We need a contact plate for the outside earth point on a robot's connection panel. An M6 screw stands out of the aluminium panel, and a nut 10 mm across flats closes on the plate. The panel is bare metal under it.

From the screw's centre, the nearest cable gland is 31 mm to one side and 7 mm lower, with a hexagon 27 mm across flats. The panel's edge is 15 mm away on the other side. About 12 mm of thread should remain beyond the nut for a workshop's earth lead; the screw is an M6 × 25 with two 0.8 mm ring lugs under its head, behind the 6 mm panel, so it stands 17.4 mm out of the panel, and the nut is 5.2 mm high.

It lives among welding dust and damp, and hirers must find it at a glance. Make 1,000 a year.

The plate has to stay bright and conductive without paint or plating, so it is 304 stainless, laser-cut and tumbled to take off the burr.

At 2 mm thick it leaves 17.4 − 2 − 5.2 = 10.2 mm of thread for the workshop's lead, 1.8 mm short of the 12 mm asked for. A thinner plate can't make that up well: the screw must become an M6 × 30, which leaves 15.2 mm. The model has only the plate, so the longer screw isn't in it. The 6.6 mm hole clears the M6 screw.

Strength doesn't set the outline. A 26 mm square is simply easy to see beside the glands. It ends 2 mm inside the panel's edge and about 2.4 mm from the nearest corner of the gland. The corners have a 2 mm radius, so that they don't catch a glove. One flat profile needs no bending and no tool of its own.

A blank plate tells no hirer that it is the earth point. So it bears the earth symbol, 5 mm high, in the upper corner away from the gland and over 4 mm clear of the nut. A laser engraves it dark and 0.1 mm deep, after the tumbling, which would rub the dark away. The plate goes on with the symbol outward and upright, and is held so while the nut is tightened.

The model, in OpenSCAD:

```openscad
// Earth plate.

$fn = 96;
eps = 0.01;

CLEAR_M6 = 6.6;
EARTH_PLATE = 26;
EARTH_PLATE_T = 2;
CORNER_R = 2;
// The earth symbol, laser-engraved in the outer face: its centre, depth, and strokes as [height from the centre, width, thickness]
MARK_X = 9;
MARK_Y = 9;
MARK_DEPTH = 0.1;
MARK = [[1.25, 0.6, 2.5], [0, 5, 0.6], [-1.1, 3.2, 0.6], [-2.2, 1.4, 0.6]];

module earth_mark() {
    for (stroke = MARK)
        translate([0, stroke[0]])
            square([stroke[1], stroke[2]], center = true);
}

difference() {
    linear_extrude(EARTH_PLATE_T)
        offset(r = CORNER_R)
            square(EARTH_PLATE - 2 * CORNER_R, center = true);

    translate([0, 0, -eps])
        cylinder(d = CLEAR_M6, h = EARTH_PLATE_T + 2 * eps);

    translate([MARK_X, MARK_Y, EARTH_PLATE_T - MARK_DEPTH])
        linear_extrude(MARK_DEPTH + eps)
            earth_mark();
}
```
